- Carries the prism that bends an endoscope's view by 45° into its arm. 400 needed yearly.
- Datum: crossing of the barrel's and arm's axes; plus is toward the tip. The arm leans 45° rearward.
- Barrel: stainless 316, bore Ø7.5, shoulder at 3.7. A clamp ring, M8 × 0.5, 3 long with a Ø5 hole, presses from behind; its thread runs from −16.7 to −8.8. The cap reaches in to −13.3.
- Prism: 3.2 wide, entry face at 3.62. Its mirror face starts there 1.5 from the axis, on the side away from the arm, and falls away rearward at 22.5°. Its rearmost corner stands 0.77 above the mirror's plane. The mirror must not be cemented.
- The arm's lens tube, Ø5.96 with 0.1 bevels, comes to 5.3 along the arm's axis.
- The seat is turned to align the picture, and drawn out rearward for repair.
- Vapour must reach a desiccant in the cap. Steam at 134 °C.

The clamp must hold in steam, so the seat is of the barrel's own 316 steel and grows with it. It is turned to Ø7.46, milled and blackened.

Its 13.5 mm length puts the rear face at −9.8, 1 mm inside the ring's thread. The ring then ends 0.5 mm short of the cap.

The pocket's bed slopes at 22.5° under the mirror. It is 3.4 mm wide, which leaves 0.1 mm a side for silicone on the prism's ground flanks and none on the mirror. A stop 0.9 mm high catches the rearmost corner. Above it the pocket runs 2.4 mm further back, to free the beam. The corners have the cutter's 1.3 mm radius, so the prism's heel needs bevels.

A flat 1.6 mm from the axis clears the arm's lens tube by 0.1 mm. An M2 thread in the rear takes a puller, and its hole runs on into the pocket as a vent. A 1 mm slot, reached through the ring, turns the seat.

The model, in FreeCAD:

```python
"""Prism seat."""

from math import cos, radians, sin, tan
import FreeCAD as App
import Part
from FreeCAD import Vector

BEND = 45                                   # between the shaft's line and the eyepiece
PLAY, GAP, BREAK = 0.04, 0.1, 0.2           # running fit, clearance, edge break
BOND = 0.1
DRIVER_W, DRIVER_DEEP = 1, 0.6              # screwdriver slots
PRISM_A, PRISM_W, PRISM_HEEL = 3, 3.2, 0.1  # half-penta: aperture, width, spare glass
SEAT_BORE, SEAT_L, SEAT_FLAT, SEAT_FLAT_TO = 7.5, 13.5, 1.6, -8.3           # prism seat; its flat clears the arm's lens tube
POCKET_R, HEEL_STEP, BEAM_ROOM = 1.3, 0.9, 2.4          # the prism's pocket, its end stop and the room behind
PULL_M, PULL_P, PULL_L, PULL_HOLE_L = 2, 0.4, 4, 7.3    # thread to draw the seat out by; its hole vents the optics
PRISM_FACE = PRISM_A * (0.5 + sin(radians(BEND)))
MIRROR_SLOPE = tan(radians(BEND / 2))
SEAT_FRONT = round(PRISM_FACE + GAP, 1)
SEAT_REAR = SEAT_FRONT - SEAT_L

HEEL_AT = PRISM_FACE - PRISM_A - PRISM_HEEL
HEEL_SIDE = -PRISM_A / 2 - (PRISM_A + PRISM_HEEL) * MIRROR_SLOPE
EXIT_AT = PRISM_FACE - PRISM_A / 2
EXIT_END = (HEEL_SIDE + HEEL_AT - EXIT_AT) / 2
BED_AT = -PRISM_A / 2 * cos(radians(BEND / 2)) - PRISM_FACE * sin(radians(BEND / 2))
BED_NORMAL = Vector(cos(radians(BEND / 2)), 0, -sin(radians(BEND / 2)))
BED = App.Placement(BED_NORMAL * BED_AT, App.Rotation(Vector(0, 1, 0), 90 + BEND / 2))
BED_DIR = BED.Rotation.multVec(Vector(1, 0, 0))
HEEL_END, POCKET_W = BED_DIR.dot(Vector(EXIT_END, 0, EXIT_AT + EXIT_END)), PRISM_W + 2 * BOND
POCKETS = [(HEEL_STEP, HEEL_END + BEAM_ROOM), (0, HEEL_END)]        # height over the bed, and end


rear = Vector(0, 0, SEAT_REAR)
seat = Part.makeCylinder((SEAT_BORE - PLAY) / 2, SEAT_L, rear)
seat = seat.makeChamfer(BREAK, [e for e in seat.Edges if isinstance(e.Curve, Part.Circle)])
seat = seat.cut(Part.makeCylinder((PULL_M - PULL_P) / 2, PULL_HOLE_L, rear))
seat = seat.cut(Part.makeCylinder(PULL_M / 2, PULL_L, rear))

seat = seat.cut(
    Part.makeBox(SEAT_BORE, SEAT_BORE, SEAT_L, Vector(SEAT_FLAT, -SEAT_BORE / 2, SEAT_FLAT_TO))
)

for height, end in POCKETS:                     # room for the beam, then the prism's bed, cheeks and end stop
    pocket = Part.makeBox(
        SEAT_L, POCKET_W, SEAT_BORE, Vector(end - SEAT_L, -POCKET_W / 2, height)
    )
    pocket = pocket.makeFillet(POCKET_R, [e for e in pocket.Edges if e.BoundBox.ZLength > 1])
    pocket.Placement = BED
    seat = seat.cut(pocket)

# it is turned by this slot, through its ring, to align the prism
seat = seat.cut(
    Part.makeBox(
        DRIVER_W, 2 * SEAT_BORE, 2 * DRIVER_DEEP,
        Vector(-DRIVER_W / 2, -SEAT_BORE, SEAT_REAR - DRIVER_DEEP),
    )
)

result = seat.removeSplitter()
Part.show(result)
```
